Design the middle housing of a servo motor. It grips the stator, takes away its heat and joins the two end brackets.

All positions run rearward from the front joint:
- Front bracket: bore 122 mm, 3.3 deep; its seal lies in the bracket.
- Stator: steel, 122.09 mm outside, from 9 to 41. It must stay put at 14.2 N m and above 85 °C; epoxy may be used. A 4 mm radial pin, 6 long, keys it at 32, on the +x side.
- Rear joint at 46. The rear bracket's 121.96 mm spigot enters 4.7 mm. An O-ring, 122 x 1.5, must be housed here.
- Four M6 screws from each end, at (-33.5, 59.5) from the axis and its quarter turns, reach up to 14.5 mm in.

Stay inside a 130 mm square. The winding gives off 70 W or more, and the outside gets wet with coolant. Quantity: 60,000 a year.

Every outside feature can run the full length, so an extrusion makes them all at once: tube, four screw bosses, ribs and beads. 6063-T6 also conducts heat better than a casting alloy. The blanks are sawn, faced, bored and tapped.

The wall over the stator is 3 mm. The extruded hole is 118.5 mm and the stator's bore 122, which leaves a 1.75 mm step for the stator to stop on. With 0.09 mm of shrink the stator is tight when cold. Aluminium grows more than steel, so near 85 °C the epoxy takes over, helped by the pin in its 3.97 mm hole. That hole goes right through the wall, and round a dry pin coolant could creep in to the winding. So the pin is set in sealant that stands coolant and the motor's heat, and is pressed in once the frame has cooled on the stator.

The front end carries a register 3 mm long. The rear has a rebate 1.2 mm deep for the O-ring, which thins the plain wall there to 1.1 mm. Threads are 17 mm deep, so the screws don't bottom. Across the flats the frame measures 129 mm.

The part in build123d (millimetres):

```python
"""Frame. Z runs rearward, and the front joint lies at z = 18."""

import math
from build123d import *

ADD, CUT = Mode.ADD, Mode.SUBTRACT
LEAD_IN = 0.5
PITCH = {2.5: 0.45, 3: 0.5, 4: 0.7, 5: 0.8, 6: 1.0}
QUARTERS = (0, 90, 180, 270)
TIE_SCREW = (-33.5, 59.5)
TIE_THREAD = 17
BODY_R, FLAT = 64, 64.5  # the round body, and the tops of its ribs and bosses
FRAME_FRONT, FRAME_BACK = 18, 64
TIE_BOSS = (-38.5, -27)
BOSS_GROOVES, GROOVE_W, GROOVE_DEPTH = (-35.6, -32.75, -29.9), 1.3, 0.8
RIB_BLOCK, RIB_FLOOR, RIB_T = (27.5, 38.5), 57, 1.6
BEADS, BEAD_TOP = (-24.5, 24.7), 62
FRAME_HOLE = 118.5  # as extruded
REGISTER = 3
REGISTER_PLAY = 0.04
SEAL_DEPTH = 1.2
SEAL_WIDTH = 1.9
STACK_FRONT = 27
STATOR_D = 122
DOWEL_D, DOWEL_L, DOWEL_Z, DOWEL_TIGHT = 4, 6, 50, 0.03  # keys the stator without play
REGISTER_D = STATOR_D - REGISTER_PLAY


def span(u0, u1, v0, v1, r=0, mode=ADD):
    """A rectangle by its limits, in the open sketch."""
    with Locations(((u0 + u1) / 2, (v0 + v1) / 2)):
        RectangleRounded(abs(u1 - u0), abs(v1 - v0), r, mode=mode) if r else Rectangle(abs(u1 - u0), abs(v1 - v0), mode=mode)


def level(z, turn=0):
    return Plane.XY.offset(z).rotated((0, 0, turn))


def rod(at, way, d, length, taper=0, mode=ADD):
    """A round pad or hole; with a taper it narrows from d along the way."""
    plane, end = Plane(origin=at, z_dir=way), d / 2 - length * math.tan(math.radians(taper))
    add(Solid.make_cone(d / 2, end, length, plane) if taper else Solid.make_cylinder(d / 2, length, plane), mode=mode)


def turned(points, mode=ADD):
    """A section of (radius, z) points revolved about Z."""
    with BuildSketch(Plane.XZ) as section:
        Polygon(*points, align=None)
    revolve(section.sketch, Axis.Z, mode=mode)


def tapped(at, way, d, depth):
    """A blind thread, with its tap drill two pitches deeper."""
    rod(at, way, d, depth, mode=CUT)
    rod(at, way, d - PITCH[d], depth + 2 * PITCH[d], mode=CUT)


def swung(point, angle):
    c, s = math.cos(math.radians(angle)), math.sin(math.radians(angle))
    return point[0] * c - point[1] * s, point[0] * s + point[1] * c


def pinwheel(point):
    return [swung(point, a) for a in QUARTERS]


UP = (0, 0, 1)
DOWN = (0, 0, -1)
LEFT = (-1, 0, 0)


def frame_section():
    """The extruded outline: a tube with a screw boss and a block of ribs on each side."""
    with BuildSketch() as quarter:
        span(*TIE_BOSS, 45, FLAT)
        span(*RIB_BLOCK, 45, RIB_FLOOR)
        for x in RIB_BLOCK[0] + RIB_T / 2, sum(RIB_BLOCK) / 2, RIB_BLOCK[1] - RIB_T / 2:
            span(x - RIB_T / 2, x + RIB_T / 2, 45, FLAT)
        for x in BEADS:
            span(x - RIB_T / 2, x + RIB_T / 2, 45, BEAD_TOP)
        for x in BOSS_GROOVES:
            span(x - GROOVE_W / 2, x + GROOVE_W / 2, FLAT - GROOVE_DEPTH, FLAT, mode=CUT)
    with BuildSketch() as section:
        Circle(BODY_R)
        with PolarLocations(0, 4):
            add(quarter.sketch)
        fillet([v for v in section.vertices() if math.hypot(v.X, v.Y) > BODY_R + 1.5 and abs(max(abs(v.X), abs(v.Y)) - FLAT + GROOVE_DEPTH) > 0.1], 0.4)
    return section.sketch


FRAME_BORE = [(STATOR_D / 2, STACK_FRONT), (STATOR_D / 2, FRAME_BACK - SEAL_DEPTH - 0.3), (STATOR_D / 2 + 0.3, FRAME_BACK - SEAL_DEPTH), (STATOR_D / 2 + SEAL_WIDTH, FRAME_BACK - SEAL_DEPTH), (STATOR_D / 2 + SEAL_WIDTH, FRAME_BACK)]

lip, register_r = FRAME_FRONT - REGISTER, REGISTER_D / 2
with BuildPart() as frame:
    with BuildSketch(level(FRAME_FRONT)):
        add(frame_section())
    extrude(amount=FRAME_BACK - FRAME_FRONT)
    turned([(0, lip), (register_r - LEAD_IN, lip), (register_r, lip + LEAD_IN), (register_r, FRAME_FRONT), (0, FRAME_FRONT)])  # register for the front bracket
    rod((0, 0, lip), UP, FRAME_HOLE, FRAME_BACK - lip, mode=CUT)
    turned([(0, STACK_FRONT), *FRAME_BORE, (0, FRAME_BACK)], CUT)  # the stator stops on the step
    for x, y in pinwheel(TIE_SCREW):
        tapped((x, y, FRAME_FRONT), UP, 6, TIE_THREAD)
        tapped((x, y, FRAME_BACK), DOWN, 6, TIE_THREAD)
    rod((BODY_R, 0, DOWEL_Z), LEFT, DOWEL_D - DOWEL_TIGHT, DOWEL_L, mode=CUT)  # right through the wall, so the pin is set in sealant

result = frame.part
```
